- Base and low end wall of a photoresist pump's case. It holds the 3 kg unit on a cabinet floor.
- Datum: x from the outside of the low end, y from mid-width, z from the cabinet floor.
- Cabinet: two fixed M6 screws at y ±17.5, beyond the case's end at x 250. The unit may reach x 310 and must come off with the screws left in.
- M3 threads in neighbours, their mouths eased to 4 mm to clear the cones of countersunk heads: pump foot on the floor, (x, y) (120.5, -7.5), (120.5, 14.5), (170, -7), (170, 17); port block, (245.5, 23); manifold on the end wall, y 24.5, z 32, 42, 90.
- Top plate at z 118, M3 screws at x 7, y ±21.5. End panel at x 248.5 to 250.
- Covers: inner faces y ±28; M3 screws at x 11 and 220, z 6, in dimples reaching y ±26.
- Pushing a hose in: 100 N toward x 0, at y 23.5, z 25 to 85.
- Solvent vapour; the case is earthed. 1,000 a year.

One strip of 1.5 mm stainless steel 304, laser-cut and folded, makes floor, end wall and a 12.5 mm top flange. It resists solvent, conducts to earth and needs no large mould.

- The floor runs 29.5 mm past the case to reach the cabinet screws. Two keyholes have 14 mm eyes for the M6 heads and 6.5 mm slots, so the unit slides off with the screws slackened but left in. In use they must be tight: the slots stop the unit only toward x 0, and a pull on a hose could otherwise slide it to the eyes.
- The slots run away from the case, so pushing a hose in seats them on the screws. The hoses go in outside the screws, so one slot takes 100 x (23.5 + 17.5) / 35 = 117 N. On the 1.75 mm strip beyond it, 117 x 6.5 / 8 = 95 N·mm, over 1.5 x 1.75² / 6 = 0.77 mm³, is 124 MPa, under the steel's yield of about 205 MPa.
- The M3 holes in floor and wall are countersunk. Heads under the floor must lie flush, or the unit would rock and catch as it slides.
- Four tabs, folded up from notches, stand at y ±26 to meet the dimples.
- Tabs and flange have 4.2 mm holes for clinch nuts, because 1.5 mm sheet holds only three M3 threads. These holes end 0.9 mm from the bend in the tabs and 1.9 mm in the flange, so folding would pull them out of round if they were laser-cut at full size: they are laser-cut at 3.5 mm and drilled to 4.2 mm after folding. The model shows them as drilled, so the flat pattern for the laser needs the 3.5 mm.

CAD program (build123d, mm):

```python
"""Chassis."""

from build123d import *

LENGTH = 250
WIDTH = 58
DECK_Z = 118
COVER_T, FRAME_T, BEND_R = 1, 1.5, 1.5
HALF = WIDTH / 2 - COVER_T
CORNER_R = 3
DIMPLE_DEPTH = 2
FLOOR_TABS = [(11, 6), (220, 6)]
TAB_W, TAB_END, TAB_NOTCH, TAB_RELIEF, TAB_RELIEF_DEPTH = 10, 5, 15, 1, 3.8
TAB_Y = HALF - DIMPLE_DEPTH
FOOT_L = 29.5
KEYHOLE_X, KEYHOLE_Y, KEYHOLE_D, KEYHOLE_SLOT_W, KEYHOLE_TRAVEL = 265, 17.5, 14, 6.5, 9.5
FLANGE_L = 12.5
TOP_SCREWS = [(7, -21.5), (7, 21.5)]
PUMP_FLOOR_SCREWS = [(120.5, -7.5), (120.5, 14.5), (170, -7), (170, 17)]
BLOCK_FLOOR_SCREW = (245.5, 23)
MANIFOLD_SCREWS = [(24.5, 32), (24.5, 42), (24.5, 90)]
CLINCH_HOLE = 4.2  # as drilled after folding; laser-cut at 3.5
SINK_D = {2.5: 5.5, 3: 6.3}
SINK_HOLE = {2.5: 3, 3: 3.8}
EASE_D = 4
X, Y, Z = Vector(1, 0, 0), Vector(0, 1, 0), Vector(0, 0, 1)


def frame(origin, z_dir, x_dir=None):
    """A place whose z points along z_dir."""
    return Plane(Vector(origin), x_dir or (Y if abs(z_dir.X) > 0.5 else X), z_dir).location


def between(u, v, radius=0, mode=Mode.ADD):
    """A rectangle between two pairs of limits."""
    with Locations((sum(u) / 2, sum(v) / 2)):
        size = abs(u[1] - u[0]), abs(v[1] - v[0])
        return RectangleRounded(*size, radius, mode=mode) if radius else Rectangle(*size, mode=mode)


def folded_section(plane, *corners):
    """The section of a folded frame sheet, from the corners of its middle line."""
    with BuildSketch(plane) as section:
        with BuildLine():
            FilletPolyline(*corners, radius=BEND_R + FRAME_T / 2)
        trace(line_width=FRAME_T)
    return section.sketch


def bore(places, d, depth):
    """Flat-bottomed holes that run down the -z of each place."""
    with Locations(*places):
        Cylinder(d / 2, depth, align=(Align.CENTER, Align.CENTER, Align.MAX), mode=Mode.SUBTRACT)


def countersink(places, d):
    """Seats for countersunk screws in frame sheet."""
    bore(places, SINK_HOLE[d], FRAME_T)
    ease(places, SINK_HOLE[d], SINK_D[d])


def ease(places, d=3, mouth=EASE_D):
    """Chamfers that narrow from mouth to d; here they seat the countersunk heads."""
    with Locations(*places):
        Cone(d / 2, mouth / 2, (mouth - d) / 2, align=(Align.CENTER, Align.CENTER, Align.MAX), mode=Mode.SUBTRACT)


def tab_faces(*screws):
    """Where the covers lie on their tabs."""
    return [frame((x, side * TAB_Y, z), side * Y) for x, z in screws for side in (-1, 1)]


def cover_tabs(screw, sheet_z):
    """A pair of tabs for clinch nuts, set in from notches in the level sheet whose middle lies at sheet_z."""
    x, z = screw
    tip = z + (TAB_END if z > sheet_z else -TAB_END)
    for side in (-1, 1):
        with BuildSketch(Plane.XY.offset(sheet_z)) as notch:
            between((x - TAB_NOTCH / 2, x + TAB_NOTCH / 2), (side * TAB_Y, side * HALF))
            between((x - TAB_W / 2 - TAB_RELIEF, x + TAB_W / 2 + TAB_RELIEF), (side * (TAB_Y - TAB_RELIEF_DEPTH), side * HALF))
        extrude(notch.sketch, amount=FRAME_T / 2, both=True, mode=Mode.SUBTRACT)
        middle = side * (TAB_Y - FRAME_T / 2)
        extrude(folded_section(Plane.YZ.offset(x), (side * (TAB_Y - TAB_RELIEF_DEPTH), sheet_z), (middle, sheet_z), (middle, tip)), amount=TAB_W / 2, both=True)
    bore(tab_faces(screw), CLINCH_HOLE, FRAME_T)


def keyholes():
    """For two M6 screws."""
    with BuildSketch() as holes:
        with Locations((KEYHOLE_X, -KEYHOLE_Y), (KEYHOLE_X, KEYHOLE_Y)):
            Circle(KEYHOLE_D / 2)
            with Locations((KEYHOLE_TRAVEL / 2, 0)):
                SlotCenterToCenter(KEYHOLE_TRAVEL, KEYHOLE_SLOT_W)
    return holes.sketch


FLOOR_SEATS = [frame((x, y, 0), -Z) for x, y in (*PUMP_FLOOR_SCREWS, BLOCK_FLOOR_SCREW)]
WALL_SEATS = [frame((0, y, z), -X) for y, z in MANIFOLD_SCREWS]
FLANGE_HOLES = [Location((x, y, DECK_Z)) for x, y in TOP_SCREWS]

mid = FRAME_T / 2
with BuildPart() as chassis:
    extrude(folded_section(Plane.XZ, (LENGTH + FOOT_L, mid), (mid, mid), (mid, DECK_Z - mid), (FLANGE_L, DECK_Z - mid)), amount=HALF, both=True)
    fillet(chassis.edges().filter_by(Axis.Z).group_by(Axis.X)[-1], CORNER_R)
    extrude(keyholes(), amount=FRAME_T, mode=Mode.SUBTRACT)
    for screw in FLOOR_TABS:
        cover_tabs(screw, mid)
    countersink([*FLOOR_SEATS, *WALL_SEATS], 3)
    bore(FLANGE_HOLES, CLINCH_HOLE, FRAME_T)

result = chassis.part
```
